Joins a mower drive's motor to its gearbox and keeps the two in line. Zero is the motor's front face; plus is toward the gearbox.

- Motor: 36 mm can with a nose 12.03 mm in diameter and 4.5 mm high. Two M2.5 nuts in its face on a 20 mm circle take M2.5 x 5 screws with 5 mm heads.
- Gearbox: a plastic face at 7 mm. Four tabs, 10 mm wide, reach back 6 mm from it, 90° apart, with inner faces at a radius of 14.1 mm. Each takes an M2 x 5 screw pointing inward at 4.2 mm, its head seated at a radius of 16.1 mm.
- The nuts lie 30° and 210° from a tab. The plastic face has openings midway between tabs.
- A pinion, 7.3 mm across, turns on the axis from 5.7 mm; grease must stay round it.
- The whole passes a 36.3 mm hole.
- Motor torque 50 mNm at the peak.
- 120,000 a year.

Threads for small screws, a true bore and four notches in one compact piece suit die-cast zinc, which fills thin walls and taps well.

The centre bore is reamed to 12.1 mm and fits over the motor's nose, so the can centres the flange. Four notches take the tabs. They flare at the rim, and the draft of their floors makes a taper seat that the tabs close on as they slide home. A tapped M2 hole in each floor takes the radial screw.

The two screws to the motor sit in recesses with 2.4 mm of metal under their heads, so nothing stands above the gearbox face. At 30° from a tab they miss both tabs and openings, and the plastic face closes the outer edge of their recesses. A 17 mm pocket, 3.5 mm deep, holds grease round the pinion.

From behind, the casting is cored out to 1.5 mm walls and a 2 mm front, with bosses left round the screws. That saves zinc and avoids thick sections.

CAD program (build123d, mm):

```python
"""Motor flange."""

from math import cos, hypot, radians, sin, tan
from build123d import *

BODY_D = 36
RING_Z = -10.5
ADAPTER_L = 9
ADAPTER_Z = RING_Z - ADAPTER_L
TAB_W = 10
TAB_INNER_R = 14.1
SCREW_D = 2
SCREW_PITCH = 0.4
RADIAL_SCREW_Z = ADAPTER_Z - 2.8
RADIAL_TAP_DEPTH, RADIAL_DRILL_DEPTH = 3.8, 5
FLANGE_T, FLANGE_DRAFT, NOTCH_MOUTH_W = 7, 1, 11.4
FLANGE_Z = ADAPTER_Z - FLANGE_T
NOTCH_FLOOR_R = TAB_INNER_R + 0.08  # at the can; its draft makes a taper seat for the tabs
GREASE_POCKET_D, GREASE_POCKET_DEPTH, CORE_DRAFT, CAST_CORNER_R = 17, 3.5, 2.5, 0.35
FACE_SCREW_HOLE = 2.9
FACE_SCREW_CIRCLE = 20
FACE_SCREW_GRIP = 2.4
FACE_RECESS_D = 5.6
FACE_SCREW_ANGLE = 30  # between a tab and a window, where the adapter's face closes over the recess
CAN_T = 1
BOND_PLAY = 0.03  # in seats that take retaining compound
BEARING_623 = (3, 5.2, 5.8, 10, 4)
JOURNAL_D, _, _, MOTOR_SEAT_D, MOTOR_BEARING_W = BEARING_623
NOSE_D = MOTOR_SEAT_D + BOND_PLAY + 2 * CAN_T
PILOT_BORE = round(NOSE_D) + 0.1
UP = (Align.CENTER, Align.CENTER, Align.MIN)
DOWN = (Align.CENTER, Align.CENTER, Align.MAX)
OUTWARD = (Align.MIN, Align.CENTER)


def polar(r, angle):
    return r * cos(radians(angle)), r * sin(radians(angle))


def slope(angle):
    return tan(radians(angle))


def radial_planes(r, z):
    """Four planes that look outward, one at each of the adapter's tabs."""
    return [Plane((*polar(r, angle), z), x_dir=(0, 0, 1), z_dir=(*polar(1, angle), 0)) for angle in range(0, 360, 90)]


def flange_casting():
    """The motor flange as cast. z = 0 is the face that bears on the can."""
    floor_r, rim_r, floor_z, wall = NOTCH_FLOOR_R, BODY_D / 2, FLANGE_T - GREASE_POCKET_DEPTH, 1.5
    with BuildPart() as flange:
        Cone(rim_r, rim_r - FLANGE_T * slope(FLANGE_DRAFT), FLANGE_T, align=UP)
        # Four notches, flared at the rim, take the adapter's tabs
        flank = [(floor_r, TAB_W / 2 + 0.15), (floor_r + 1, TAB_W / 2 + 0.15), (rim_r - 1, NOTCH_MOUTH_W / 2), (rim_r + 1, NOTCH_MOUTH_W / 2)]
        with BuildSketch() as notches:
            with PolarLocations(0, 4):
                Polygon(*[(r, -side) for r, side in flank], *flank[::-1], align=None)
            fillet([v for v in notches.vertices() if hypot(v.X, v.Y) < floor_r + 1], CAST_CORNER_R)
        extrude(amount=FLANGE_T, taper=-FLANGE_DRAFT, mode=Mode.SUBTRACT)
        # Grease pocket, pilot bore and recesses of the two face screws
        with Locations((0, 0, floor_z)):
            Cone(GREASE_POCKET_D / 2 - GREASE_POCKET_DEPTH * slope(CORE_DRAFT), GREASE_POCKET_D / 2, GREASE_POCKET_DEPTH, align=UP, mode=Mode.SUBTRACT)
        fillet(flange.edges(Select.LAST).sort_by(Axis.Z)[0], CAST_CORNER_R)
        Cone(PILOT_BORE / 2 - 0.4, PILOT_BORE / 2 - 0.28, floor_z, align=UP, mode=Mode.SUBTRACT)
        Cone(PILOT_BORE / 2 + 0.55, PILOT_BORE / 2 - 0.45, 1, align=UP, mode=Mode.SUBTRACT)
        with PolarLocations(FACE_SCREW_CIRCLE / 2, 2, FACE_SCREW_ANGLE):
            Cone(FACE_SCREW_HOLE / 2, FACE_SCREW_HOLE / 2 + 0.1, FACE_SCREW_GRIP, align=UP, mode=Mode.SUBTRACT)
            with Locations((0, 0, FACE_SCREW_GRIP)):
                Cone(FACE_RECESS_D / 2, FACE_RECESS_D / 2 + 0.2, FLANGE_T - FACE_SCREW_GRIP, align=UP, mode=Mode.SUBTRACT)
        with BuildSketch(Plane.XY.offset(floor_z)):
            with PolarLocations(FACE_SCREW_CIRCLE / 2 - 2, 2, FACE_SCREW_ANGLE):
                Rectangle(3, FACE_RECESS_D - 0.4)
        extrude(amount=GREASE_POCKET_DEPTH, taper=-CORE_DRAFT, mode=Mode.SUBTRACT)
        # Cored out from behind, between the bosses of the screws
        with BuildSketch():
            Circle(rim_r - wall)
            Circle(GREASE_POCKET_D / 2 + wall, mode=Mode.SUBTRACT)
            with PolarLocations(0, 4):
                Rectangle(rim_r, 2.4 * SCREW_D, align=OUTWARD, mode=Mode.SUBTRACT)
            with PolarLocations(floor_r - wall, 4):
                Rectangle(rim_r, TAB_W + 2 * wall, align=OUTWARD, mode=Mode.SUBTRACT)
            with PolarLocations(FACE_SCREW_CIRCLE / 2, 2, FACE_SCREW_ANGLE):
                Circle(FACE_RECESS_D / 2 + 1.2, mode=Mode.SUBTRACT)
            offset(amount=-0.8)
            offset(amount=0.8)
        extrude(amount=FLANGE_T - 2, taper=CORE_DRAFT, mode=Mode.SUBTRACT)
        fillet(flange.edges().filter_by_position(Axis.Z, FLANGE_T - 2.01, FLANGE_T - 1.99).filter_by(Plane.XY), CAST_CORNER_R)
    return flange.part


with BuildPart() as flange:
    add(flange_casting())
    Hole(PILOT_BORE / 2)
    with Locations(*radial_planes(NOTCH_FLOOR_R, RADIAL_SCREW_Z - FLANGE_Z)):
        Cylinder(SCREW_D / 2, RADIAL_TAP_DEPTH, align=DOWN, mode=Mode.SUBTRACT)
        Cylinder((SCREW_D - SCREW_PITCH) / 2, RADIAL_DRILL_DEPTH, align=DOWN, mode=Mode.SUBTRACT)

result = flange.part
```
